- Joins a propane hose to a barbecue's steel gas manifold.
- Manifold: 304 stainless tube, 20 mm outside, 1.5 mm wall, cut square, its end pointing down.
- Hose: a union nut with G1/4 left-hand female thread, 12 mm deep. Its rubber washer seals against a flat end face.
- Flow: 2.3 kg of propane an hour at 37 mbar, with less than 2 mbar lost here.
- The joint to the manifold is permanent and must stay gas-tight outdoors; the hose is replaced every few years.
- 1,500 a year.

A turned piece welded into the tube end gives a thread that the thin tube can't. I use 304 stainless like the manifold, so it TIG welds without trouble and doesn't rust.

A 16.9 mm spigot, 6 mm long, centres it in the 17 mm tube. Behind it a 20 mm shoulder matches the tube's outside, so the weld runs round two equal edges. The shoulder's 8 mm of length keeps the weld away from the thread.

The male thread is G1/4 left-hand, cut 12 mm long to fill the nut, and ends in a flat face for the washer. The bore is 7 mm. The flow is about 0.34 l/s, so the gas moves at 9 m/s and its velocity head is under 1 mbar. About 2.2 mm of metal remains between the bore and the thread's root.

The model, in CadQuery:

```python
"""Gas inlet, drawn upside down: Z = 0 is the manifold's cut end, and +Z points out of the tube, which is down in the barbecue."""

import cadquery as cq

GAS_D = 20
GAS_WALL = 1.5
G14 = 13.16

spigot, r = GAS_D / 2 - GAS_WALL - 0.05, G14 / 2

# A profile of (radius, height) revolved about the Z axis.
inlet = (
    cq.Workplane("XZ")
    .polyline([(3.5, -6), (spigot - 0.5, -6), (spigot, -5.5), (spigot, 0), (GAS_D / 2, 0), (GAS_D / 2, 8), (r, 8), (r, 21), (r - 1, 22), (3.5, 22)])
    .close()
    .revolve(360, (0, 0, 0), (0, 1, 0))
)

result = inlet
```
